- Needed: 200,000 a year, one for each 27.5 g indoor toy helicopter.
- It forms the lower half of the tail boom and the upright fins, and carries a lamp and its wires.
- Datum: mast axis x = 0, floor z = 0, tail toward +x; sizes in mm.
- The canopy forms the boom's upper half. They meet at z = 44.4, where the boom's half width is 6 at x = 19 and 2.2 at x = 68.2. The underside runs from z = 32.4 to 42.9 between the same stations.
- The cabin's rear wall, 0.9 thick, is at x = 24; the root passes through its opening.
- Pegs of the canopy, 1.2 across, meet from both sides at x = 59.5, z = 46. The canopy is ABS, in two halves: the tail is glued to the starboard one only, as the port one is screwed on and comes off.
- Lamp: 3 across and 4.2 long under a 3.8 flange, 1 thick, looking down at x = 47.7 and showing below the boom. Two thin wires run forward into the cabin.
- Rotor blades sweep down to z = 63 beyond x = 55, and to 60 nearer the mast.
- It may take a fall from 1 m first: 0.27 J.

This piece hangs far behind the mast, so each gram here has to be balanced at the nose. I make it a thin open trough in moulded ABS, which glues well to the canopy's starboard half; the port half stays free of glue, so that the cabin opens.

The wall is 1 mm. The trough starts at x = 20.5, well inside the cabin wall, and runs to x = 54, which gives the wires a covered way forward. Behind that the boom is solid and carries both fins.

The fins are 1 mm plates on the middle plane. The mould parts through them and opens sideways, while one slide from above forms the trough and the lamp's seat. The upper fin ends at z = 57.6, over 5 mm below the blades.

A 1.4 mm hole through the fin's root takes the canopy's pegs and sets the tail's place while the glue hardens. The lamp drops in from above: a 3.1 mm hole passes its body and its flange rests on the seat's flat top at z = 41.2, where the trough is just over 4 mm wide, so the lens shows about 1.5 mm below the boom. A drop of glue keeps it down.

The model, in build123d:

```python
"""Tail."""

import math
from functools import cache
from build123d import *

BOOM = [(19, 32.4, 47.7, 6), (68.2, 42.9, 48.4, 2.2)]  # x, underside, top, half width
BOOM_SEAM, BOOM_TIP, BOOM_WALL = 44.4, 0.9, 1
KEEL_FROM, KEEL_SOLID = 20.5, 54
FIN = [(54.4, BOOM_SEAM - 0.5), (64.2, BOOM_SEAM - 0.5), (65, 57.6), (61.2, 57.6), (55.6, 48.4)]
LOWER_FIN = [(56, 43.2), (62.8, 43.6), (68.2, 35.9), (64.8, 35.9)]
FIN_T, FIN_PEG, FIN_PEG_D = 1, (59.5, 46), 1.2
TAIL_LAMP = (47.7, 0, 41.2)
LAMP_D = 3
LAMP_FLANGE = 3.8
CUT = Mode.SUBTRACT
sin, cos, tan = (lambda a, f=f: f(math.radians(a)) for f in (math.sin, math.cos, math.tan))


def rod(start, end, d, d_end=None):
    """A cylinder or cone between two points."""
    way = Vector(end) - Vector(start)
    plane = Plane(start, z_dir=way)
    return Solid.make_cylinder(d / 2, way.length, plane) if d_end is None else Solid.make_cone(d / 2, d_end / 2, way.length, plane)


def block(x, y, z):
    return Solid.make_box(x[1] - x[0], y[1] - y[0], z[1] - z[0], Plane((x[0], y[0], z[0])))


def rounded(corners, grow=0):
    """A polygon with a radius at each corner."""
    with BuildSketch() as outline:
        Polygon(*[c[:2] for c in corners], align=None)
        for x, y, radius in corners:
            fillet(outline.vertices().sort_by_distance((x, y, 0))[0], radius)
        if grow:
            offset(amount=grow)
    return outline.sketch.face()


def across(face, y0, y1):
    """An outline in x and z, drawn across the product from y0 to y1."""
    return Solid.extrude(Plane.XZ.offset(-y0) * face, (0, y1 - y0, 0))


@cache
def boom(out=0.0):
    """The tail boom, widest at its seam, with a rounded tip."""
    def section(x, low, top, half):
        low, top, half = low - out, top + out, half + out
        turns = range(0, 181, 30)
        return Wire([Edge.make_spline([Vector(x, way * half * cos(a), BOOM_SEAM + high * sin(a)) for a in turns], [(0, 0, high), (0, 0, -high)], parameters=list(map(math.radians, turns)), scale=False)
                     for high, way in ((top - BOOM_SEAM, 1), (low - BOOM_SEAM, -1))])
    (x0, *root), (x1, *tip) = BOOM
    if out <= -BOOM_WALL:  # the room, drawn longer than the trough: make_tail ends it at KEEL_SOLID
        share = (KEEL_SOLID + 10 - x0) / (x1 - x0)
        return Solid.make_loft([section(x0 - 0.5, *root), section(KEEL_SOLID + 10, *(a + (b - a) * share for a, b in zip(root, tip)))], ruled=True)
    shape = Solid.make_loft([section(x0, *root), section(x1, *tip)], ruled=True)
    if out:
        return shape
    low, top, half = tip
    rounding = [(BOOM_TIP * sin(a), BOOM_TIP * (1 - cos(a))) for a in (0, 30, 55, 80)]
    return shape.fuse(Solid.make_loft([section(x1 + on, low + less, top - less, half - less) for on, less in rounding]))


def fin_outline(corners, grow=0):
    return rounded([(x, z, 0.7) for x, z in corners], grow)


@cache
def make_tail():
    x, y, z = TAIL_LAMP
    with BuildPart() as tail:
        add(boom() & block((KEEL_FROM, 80), (-10, 10), (20, BOOM_SEAM)))
        add(boom(-BOOM_WALL) & block((0, KEEL_SOLID), (-10, 10), (20, 60)), mode=CUT)
        add([across(fin_outline(corners), -FIN_T / 2, FIN_T / 2) for corners in (FIN, LOWER_FIN)])
        add(rod((x, y, 36), (x, y, z), LAMP_D + 2.4) & boom(-BOOM_WALL / 2))  # seat of the lamp
        add([rod((x, y, 35), (x, y, z), LAMP_D + 0.1), rod((x, y, z), (x, y, 50), LAMP_FLANGE + 0.2)], mode=CUT)
        add(rod((FIN_PEG[0], -1, FIN_PEG[1]), (FIN_PEG[0], 1, FIN_PEG[1]), FIN_PEG_D + 0.2), mode=CUT)
    return tail.part


result = make_tail()
```
